Pouch cells swell with age. In a toy quadcopter the cell lies between a fixed roof and a removable door, and this piece holds it there without rattle.

- Cell: 17 x 38 mm, 6.5 mm thick, 8 g, growing by up to a tenth in thickness.
- Gap between a new cell and the door's inner face: 1.5 mm.
- The door's inner face is flat over a width of 8.9 mm and curves up beyond it.
- Air slots in the door begin 12.5 mm to either side of its middle, lengthwise, and must stay open.
- The piece stays on the door when the battery is changed.

Soft foam fills the gap and gives way later. At 2 mm free thickness it is squeezed to 1.5 mm by a new cell, enough to stop the rattle. A cell swollen by a tenth grows 0.65 mm and presses the pad to 0.85 mm, so the foam yields before the door is loaded hard.

The outline follows the door: 8 mm wide to stay on the flat, and 24 mm long to end 0.5 mm short of the air slots at each end. Self-adhesive sheet keeps it on the door. It is die cut, with corners rounded at 1 mm so that they do not lift.

CAD program (OpenSCAD, mm):

```openscad
// Battery pad.

$fn = 96;

cell_pad = [8, 24, 2];
corner_r = 1;

module rounded_rectangle(size, r) {
    offset(r = r)
        square([size[0] - 2 * r, size[1] - 2 * r], center = true);
}

linear_extrude(height = cell_pad[2])
    rounded_rectangle(cell_pad, corner_r);
```
